The top of a pupil's hand-held controller wants a tough coloured front around its keys and display.

Work from the centre of the case's top, which is flat over 93 × 78 mm. A round land for the keys, 40 mm across, is centred at x −12 and stands 1 mm above the surface that your part lies on. A separate display window, 22 × 41 mm with R3 corners and 1 mm thick, is centred at x 26.2 on the same surface. All three should finish level, so that nothing catches a fingernail. The case can be recessed round your outline.

It gets daily handling, sweaty hands and the odd drop. There is no room behind it for screws or clips. Plan on 1,500 a year.

The neighbours set the thickness: 1 mm matches the window and the height of the key land. Polycarbonate of that gauge survives drops. With adhesive already on its back it needs no fixings, and the recess keeps fingernails from its edge. The adhesive has a thickness too: a common film of 0.13 mm would leave the front that far above the key land. So before the case is made, its recess must be sunk to 1.13 mm below the top of the land, and the window stuck down with the same film. Then all three finish level.

I make it 89 × 74 mm with R5.5 corners, which leaves a 2 mm border of case all round to protect the edge. The key opening is 40.6 mm across and the window's is 22.6 × 41.6 mm, so each neighbour has 0.3 mm of play for errors in sticking. The narrowest strip, between the two openings, is 6.6 mm wide and lies flat without stretching.

All the outlines are large and gently curved, so a steel-rule die cuts the piece in one stroke. That costs little in tooling and leaves no burnt edge on a face that is seen close up.

The part in CadQuery (millimetres):

```python
"""Controller face."""

import cadquery as cq

FILM_PLAY = 0.3
FACE = (89, 74, 5.5)
FACE_T = 1
KEYPAD_AT = (-12, 0)
KEYPAD_D = 40
WINDOW_AT = (26.2, 0)
WINDOW = (22, 41, 3)


def grown(size, by):
    return size[0] + 2 * by, size[1] + 2 * by, size[2] + by


def pad(size, height, at=(0, 0)):
    """Pad of size (width, length, corner radius) that stands on z = 0."""
    width, length, radius = size
    return (
        cq.Workplane("XY")
        .center(*at)
        .rect(width, length)
        .extrude(height)
        .edges("|Z")
        .fillet(radius)
    )


FACE_HOLE_D, FACE_WINDOW = KEYPAD_D + 2 * FILM_PLAY, grown(WINDOW, FILM_PLAY)


def make_controller_face():
    keypad_hole = cq.Workplane("XY").center(*KEYPAD_AT).circle(FACE_HOLE_D / 2).extrude(FACE_T)
    return pad(FACE, FACE_T).cut(keypad_hole).cut(pad(FACE_WINDOW, FACE_T, WINDOW_AT))


result = make_controller_face()
```
